About 11 kg of electrical gear for a palletising robot hangs on this upright panel, which stands on a steel deck in a bay 460 mm wide and may be 750 mm high. From a datum on the deck at the panel's middle, it takes two 340 mm mounting rails at heights 590 and 430, each with M4 screws at x = 0 and ±160; a power supply with M4 screws at x = −75, heights 63 and 347; and a drive and a resistor at x = 70 and 140, heights 148 and 332. The deck has three M8 threads for the panel, at x = 0 and ±150, in a row 32 mm in front of its back. The panel must be a sound earth connection, it is wired before the cabinet is lowered over it, and 150 are made a year.

An earth connection needs bare metal that doesn't rust, so the panel is galvanised DX51D and stays unpainted. It is laser cut and folded from 4 mm sheet, which gives an M4 thread more than five turns, so no nuts are needed behind. Thirteen tapped holes take the rails, the units and an earth lug at x = 120, height 90.

The face is 380 × 662 mm. Both sides and the foot are folded forward by 50 mm. The side flanges stiffen the sheet, and the foot flange lets the panel stand by itself, held by three M8 screws in 9 mm holes. These lie 32 mm in front of the panel's back, where a key reaches them from the front. The top edge stays flat.

The model, in CadQuery:

```python
"""Backplate. Drawn in x and y, with y up; its back lies on z = 0, and its flanges point toward +z.

The brief's datum is at x = 1000, y = 140. The constants are the robot station's: their z is y here, and their y = 168 is z = 0.
"""

import cadquery as cq

BASE_H = 140
BACKPLATE_X, BACKPLATE_Y, BACKPLATE_TOP, BACKPLATE_T = (810, 1190), 168, 810, 4
BACKPLATE_FEET = [(x, BACKPLATE_Y - 32) for x in (850, 1000, 1150)]
PLATE_EARTH = (1120, 230)
RAIL_Z, DIN_L = (730, 570), 340  # EN 60715 rails
PLATE_UNITS = {"Arm supply": (925, 345, 178, 270, 64), "Lift drive": (1070, 380, 60, 170, 170), "Braking resistor": (1140, 380, 40, 170, 30)}  # x, z, width, height, depth
CLEAR = {2.5: 2.9, 3: 3.4, 4: 4.5, 5: 5.5, 6: 6.6, 8: 9, 10: 11, 12: 13.5, 16: 17.5}


def flange(origin, out, along, length, t, r, depth):
    """A side folded toward +z: it starts at origin on the floor's edge, faces out and runs along the edge."""
    return (
        cq.Workplane(cq.Plane(origin, out, along))
        .moveTo(-1, 0)
        .lineTo(0, 0)
        .tangentArcPoint((r + t, r + t), relative=False)
        .lineTo(r + t, depth)
        .lineTo(r, depth)
        .lineTo(r, r + t)
        .tangentArcPoint((0, t), relative=False)
        .lineTo(-1, t)
        .close()
        .extrude(length)
    )


def din_screws(z):
    return [(sum(BACKPLATE_X) / 2 + k * (DIN_L / 2 - 10), z) for k in (-1, 0, 1)]


def unit_screws(name):
    x, z, w, h, d = PLATE_UNITS[name]
    return [(x, z + k * (h / 2 + 7)) for k in (-1, 1)]


t = BACKPLATE_T
r, depth = t, 50
x0, x1 = BACKPLATE_X[0] + r + t, BACKPLATE_X[1] - r - t
y0, y1 = BASE_H + r + t, BACKPLATE_TOP - r - t

plate = (
    cq.Workplane("XY", origin=(x0, y0, 0))
    .box(x1 - x0, y1 - y0, t, centered=False)
    .union(flange((x1, y0, 0), (0, -1, 0), (-1, 0, 0), x1 - x0, t, r, depth))
    .union(flange((x1, y1, 0), (1, 0, 0), (0, -1, 0), y1 - y0, t, r, depth))
    .union(flange((x0, y0, 0), (-1, 0, 0), (0, 1, 0), y1 - y0, t, r, depth))
)

screws = [p for z in RAIL_Z for p in din_screws(z)] + [p for name in PLATE_UNITS for p in unit_screws(name)]
plate = (
    plate.copyWorkplane(cq.Workplane("XY"))
    .pushPoints(screws + [PLATE_EARTH])
    .circle(4 / 2)
    .cutBlind(t)
)
plate = (
    plate.copyWorkplane(cq.Workplane("XZ", origin=(0, BASE_H + t, 0)))
    .pushPoints([(x, BACKPLATE_Y - y) for x, y in BACKPLATE_FEET])
    .circle(CLEAR[8] / 2)
    .cutBlind(t)
)

result = plate
```
